A breaker hangs on a 35 x 7.5 mm rail by a spring wire above and this catch below. The catch must give way as the breaker is swung on, and come free when a fitter pushes the breaker down by less than 2 mm.

Measure down from the rail's lower edge, and back from the face that the rail rests on:

- Rail: lip 1 mm thick; reach at least 1 mm behind it.
- Base: room 16 mm wide and 5 mm deep, down to a wall at 3.7 to 5.2 mm. A second wall, 25.5 to 27.3 mm down, is the lower end face. Both have slots 2.85 to 6.75 mm either side of the middle, 3.75 mm deep. The first also has a 3.6 mm middle slot.
- Spring: 3.2 mm outside, 2.4 mm inside, 16 mm free, 0.96 N/mm; seat 14 mm down.

It is fitted from above and mustn't fall out off the rail. Allow the breaker's full 3.9 N on it. 300,000 a year.

A sliding catch that has to snap into place wants a slippery, springy plastic, so this is moulded in acetal.

The nose is 15.4 mm wide and reaches 1.6 mm behind the lip. It starts 1.3 mm back, which leaves 0.3 mm of play on a 1 mm lip. Its rear is bevelled, so the rail pushes the catch down as the breaker swings on. The catch can move 1.7 mm before it meets the first wall, just enough to clear the lip.

Two legs run through both walls. With guides some 20 mm apart, the catch can't tilt and jam. They end about flush with the lower face.

A 0.55 mm barb on each leg hooks under the first wall and stops the catch there. A long slot in the leg leaves an outer strand 0.9 mm thick, which bends as the barb goes through.

A 2.2 mm peg keeps the spring straight. Fitted, the spring is 12 mm long and presses with (16 - 12) x 0.96 = 3.8 N.

CAD program (build123d, mm):

```python
"""Rail catch.

Y runs up from the breaker's middle, and Z forward from its back. The rail's lower edge is at y = -17.7, and the face that the rail rests on at z = 5.
"""

from build123d import *

DRAFT = 0.55
WALL = 1.5
END = 45
RECESS = 5
RAIL_SEAT = 17.7
RAIL_SLOT = 1.3
RAIL_REACH = 1.6
CATCH_BACK, CATCH_WALL, CATCH_HALF, CATCH_LEG, CATCH_Z, CATCH_AXIS = -19.7, -21.4, 7.7, (3, 6.6), (1.4, 4.7), 3.2
CUT = Mode.SUBTRACT


def rise(sketch, z0, z1, mode=Mode.ADD, draft=None):
    """Extrudes a sketch from z0 to z1. If longer than 3 mm it narrows toward z1 by the mould's draft."""
    taper = DRAFT * (abs(z1 - z0) > 3) if draft is None else draft
    solids = extrude(sketch.sketch, abs(z1 - z0), taper=taper, mode=Mode.PRIVATE).solids()
    add([Pos(0, 0, z0) * (s if s.center().Z * (z1 - z0) > 0 else s.mirror(Plane.XY)) for s in solids], mode=mode)


def block(x0, x1, y0, y1, z0, z1, mode=Mode.ADD, draft=None, r=0, pair=False):
    """A rectangular pad or pocket; pair mirrors it to the other side."""
    with BuildSketch() as s:
        outline([(x0, y0), (x1, y0), (x1, y1), (x0, y1)], r)
        if pair:
            mirror(about=Plane.YZ)
    rise(s, z0, z1, mode, draft)


def outline(points, r=0, mode=Mode.ADD):
    """A polygon with round corners, in a sketch."""
    face = Face(Wire.make_polygon(points))
    face = face.fillet_2d(r, face.vertices()) if r else face
    add(face if face.normal_at().Z > 0 else -face, mode=mode)


def along_x(points, x0, x1, mode=Mode.ADD, r=0):
    """A profile of (y, z) points, extruded from x0 to x1."""
    with BuildSketch(Plane.YZ.offset(x0)) as s:
        outline(points, r)
    add(extrude(s.sketch, x1 - x0, dir=(1, 0, 0), mode=Mode.PRIVATE), mode=mode)


# Its two legs end in the lower face
(z0, z1), nose, lip = CATCH_Z, RAIL_REACH - RAIL_SEAT, RECESS - RAIL_SLOT
with BuildPart() as p:
    along_x([(CATCH_BACK, z0), (-RAIL_SEAT, z0), (nose, CATCH_AXIS), (nose, lip), (-RAIL_SEAT, lip), (-RAIL_SEAT, z1), (CATCH_BACK, z1)], -CATCH_HALF, CATCH_HALF)
    block(*CATCH_LEG, 0.1 - END, -RAIL_SEAT - 1, z0, z1, draft=0, pair=True)
    with Locations((0, CATCH_BACK - 4.5, CATCH_AXIS)):  # a peg keeps the spring
        Cylinder(1.1, 10, rotation=(90, 0, 0))
    with BuildSketch() as barbs:
        y = CATCH_WALL - WALL - 0.1
        outline([(CATCH_LEG[1], y), (CATCH_LEG[1] + 0.55, y), (CATCH_LEG[1], y - 2.5)])
        mirror(about=Plane.YZ)
    rise(barbs, z0, z1, draft=0)
    block(CATCH_LEG[0] + 1.3, CATCH_LEG[1] - 0.9, -41, -RAIL_SEAT - 2, z0, z1, CUT, draft=0, r=0.5, pair=True)

result = p.part
```
